Opening this lighter's lid must turn its spark wheel by one step; shutting the lid must leave the wheel where it is. Design the link between them.

Datum: lid hinge; X toward the wheel, Y up.
- The link hangs on a 1.5 mm pin on the lid, 4.5 mm from the hinge, moving from -5 degrees (shut) to 85 degrees (open).
- Wheel: axle at X 16.3, Y 0; 8.0 mm across, 3.0 mm thick, hub 3.6 mm. Five 1.0 mm drive pins at 3.1 mm radius stand 1.6 mm out of each face.
- Each opening draws a pin from -68 to -140 degrees round the axle, starting after at least 40 degrees of lid.
- Pull: about 3 N, after a knock at pick-up.
- A light leaf spring presses up from below.
- A flint lever, 2.8 mm wide, rises through the link from X 6.6 to 10.3. Nearer the hinge, up to X 5.3, it is 4.1 mm wide, with its top at Y -3.5; the link must stop it there when it is lifted 20 degrees round the hinge with the lid open.
- Cheeks 6.4 mm apart enclose everything. 30,000 a year.

Pulling on both sides of the wheel keeps it from tilting, so the link is a channel: two arms joined by a web. It is pressed from 0.5 mm C45 and hardened, because the hooks knock and rub on the pins, then blackened. The arms are 3.4 mm apart, which leaves 0.2 mm beside the wheel and lets the lever through.

Each hook draws its pin at 15.0 mm from the eye. With the lid shut the next pin is 13.2 mm away, so the hook passes it with over 1.5 mm to spare. It picks that pin up at 43 degrees of lid. The hook's face is undercut 10 degrees, so the pull draws it onto the pin.

The nose slopes 28 degrees and ducks under the next pin on the way back. Behind the seat a dip clears the spent pin, which would hold the hook down. The web, 11.5 to 14.5 mm from the eye, takes the leaf spring. A lobe under each arm stops the lifted lever.

CAD program (CadQuery, mm):

```python
"""Claw. Two arms, one each side of the wheel, and a web under it that the claw spring presses on.

Drawn from the eye on the lid's pin, with X along the arms toward the hooks.
HINGE and AXLE are measured from the middle of the case."""

from math import cos, radians, sin, sqrt, tan
import cadquery as cq


def polar(r, angle):
    return cq.Vector(r * cos(radians(angle)), r * sin(radians(angle)))


GAP = 0.1
HINGE, OPEN = cq.Vector(-20.8, 11), 90
AXLE = cq.Vector(-4.5, HINGE.y)
PIN_D = 1.0
PIN_R = 3.1
PIN_END = -140
CRANK_R = 4.5
CRANK_REST = -5
CLAW_PIN_D = 1.5
CRANK_OPEN = polar(CRANK_R, CRANK_REST + OPEN)
CLAW_T, CLAW_R, CLAW_W, CLAW_EYE_R, CLAW_NECK, CLAW_LOW, CLAW_WEB, CLAW_LOBE = 0.5, 0.75, 4.4, 1.4, 4.0, -2.2, (11.5, 14.5), (7.8, -2.9)
HOOK_H, HOOK_RAKE, CREST_L, SEAT_L, NOSE_L, NOSE_ANGLE = 1.25, 10, 0.3, 2.7, 3.2, 28
CLAW_DIP = [(11.9, -1.1), (9.5, -1.1)]  # clears the spent pin, which would hold the hook down
REACH = (AXLE + polar(PIN_R, PIN_END) - HINGE - CRANK_OPEN).Length


def channel(cheek, x0, x1, top, width, t, r):
    """Two cheeks joined from x0 to x1 by a web, whose rounded corners meet the cheeks at Y = top."""
    outer = r + t
    z = width / 2 - outer  # centre of the corners
    k = sqrt(0.5)
    web = (
        cq.Workplane("YZ", origin=(x0, 0, 0))
        .moveTo(top, z + outer)
        .threePointArc((top - outer * k, z + outer * k), (top - outer, z))
        .lineTo(top - outer, -z)
        .threePointArc((top - outer * k, -z - outer * k), (top, -z - outer))
        .lineTo(top, -z - r)
        .threePointArc((top - r * k, -z - r * k), (top - r, -z))
        .lineTo(top - r, z)
        .threePointArc((top - r * k, z + r * k), (top, z + r))
        .close()
        .extrude(x1 - x0)
    )
    return web.union(cheek).union(cheek.mirror("XY"))


def claw_arm():
    """The seat rides on the wheel's pins and the hook draws one; on the way back the nose ducks under the next. The lobe stops the lifted lever."""
    corner = cq.Vector(REACH + PIN_D / 2 * tan(radians(45 + HOOK_RAKE / 2)), -PIN_D / 2)
    tip = corner + polar(HOOK_H, 90 + HOOK_RAKE)
    crest = tip + cq.Vector(CREST_L, 0)
    nose = crest + polar(NOSE_L, -NOSE_ANGLE)
    eye_top = polar(CLAW_EYE_R, 75)
    outline = [
        (CLAW_NECK, -CLAW_EYE_R),
        CLAW_LOBE,
        (CLAW_WEB[0] - 1.5, CLAW_LOW),
        (nose.x - 1, CLAW_LOW),
        (nose.x, nose.y),
        (crest.x, crest.y),
        (tip.x, tip.y),
        (corner.x, corner.y),
        (corner.x - SEAT_L, corner.y),
        *CLAW_DIP,
    ]
    return (
        cq.Workplane("XY", origin=(0, 0, CLAW_W / 2 - CLAW_T))
        .moveTo(eye_top.x, eye_top.y)
        .threePointArc((-CLAW_EYE_R, 0), (0, -CLAW_EYE_R))
        .polyline(outline, includeCurrent=True)
        .close()
        .extrude(CLAW_T)
        .edges("|Z")
        .filter(lambda e: e.Center().x > CLAW_EYE_R and e.Center().y < 0)
        .fillet(0.3)
        .faces(">Z")
        .workplane(origin=(0, 0, 0))
        .hole(CLAW_PIN_D + 2 * GAP)
    )


result = channel(claw_arm(), *CLAW_WEB, CLAW_LOW, CLAW_W, CLAW_T, CLAW_R)
```
